Please design the valve that lets water out of a pool robot's tub when the robot is lifted. While the pump runs it must stay shut, pressed on by up to 5 kPa.

Take the pivot axis as datum; it runs across the robot. The window is 100 wide and 40 high, centred, from 8 to 48 mm below the axis. Its sealing face is nearly upright, 3.5 mm ahead of the axis at the window's top and 3.9 mm at its foot. Two forks carry the pivot, centred 57 mm to either side and 3 mm thick, with slots 3.5 mm high that are open to the rear. A grille fitted later closes the slots and stops the swing at about 49°, to the rear.

There is no room for a spring. The forks are ASA, the water is chlorinated, and sand gets everywhere. Quantity: 30,000 a year.

With no spring, flow and weight must do the work. Acetal suits this: it is denser than water, slides well in ASA forks and hardly swells.

The flap is one moulding, a plate 110 by 48 by 1.6 mm with its own 3 mm pivot pin, 120 mm long. The plate laps the window by 4 mm above and below and by 5 mm at the sides. At 5 kPa over the 40 mm span it sees little more than 2 MPa. Three ribs join plate and pin.

The pin has 0.5 mm of play in its slots, so sand doesn't jam it. The plate lies ahead of the axis, so at rest the flap hangs about 5° open. The pump's first suction draws it shut. When the robot hangs nose up, the flap falls open.

The part in CadQuery (millimetres):

```python
"""Drain flap. About its pivot."""

import math
import cadquery as cq

DRAFT, LEAST_DRAFT = 1.0, 0.55
WALL = 2.6
GAP = 0.3  # between mouldings that pass or run
TOP_Z = 272
TUB = [(122, -137, 75), (122, 123, 24), (-122, 123, 24), (-122, -137, 75)]
DRAIN_Z = (180, 220)
DRAIN_PIVOT = (-142.6, 228)
DRAIN_EAR_X = 57
DRAIN_HEEL = 3


def lean(depth, draft=DRAFT):
    """How far a drafted face moves over that depth."""
    return abs(depth) * math.tan(math.radians(draft))


seat, low = TUB[0][1] - WALL + lean(TOP_Z - DRAIN_Z[1], LEAST_DRAFT) - DRAIN_PIVOT[0] - 0.05, DRAIN_Z[0] - 4 - DRAIN_PIVOT[1]
half = DRAIN_EAR_X - 1.5 - GAP

plate = cq.Sketch().rect(2 * half, -4 - low).vertices().fillet(3)
flap = (
    cq.Workplane("XZ", origin=(0, seat, (low - 4) / 2))
    .placeSketch(plate)
    .extrude(1.6, taper=DRAFT)
)

rib = (
    cq.Workplane("YZ")
    .polyline([(seat - 1, -8), (seat, -8), (seat, -DRAIN_HEEL), (1.2, 1), (-1.6, 1), (-3.2, -8), (-1, low + 3.2), (seat - 1, low + 3)])
    .close()
    .extrude(half, both=True)
    .edges("|X and >Z")
    .fillet(0.8)
)
for x in (-half + 2, 0, half - 2):
    web = (
        cq.Workplane("XZ", origin=(x, seat, (low + 4) / 2))
        .rect(2, 4 - low)
        .extrude(seat + 4, taper=DRAFT)
    )
    flap = flap.union(rib.intersect(web))

pivot = cq.Workplane("YZ").circle(3 / 2).extrude(DRAIN_EAR_X + 3, both=True)

result = flap.union(pivot)
```
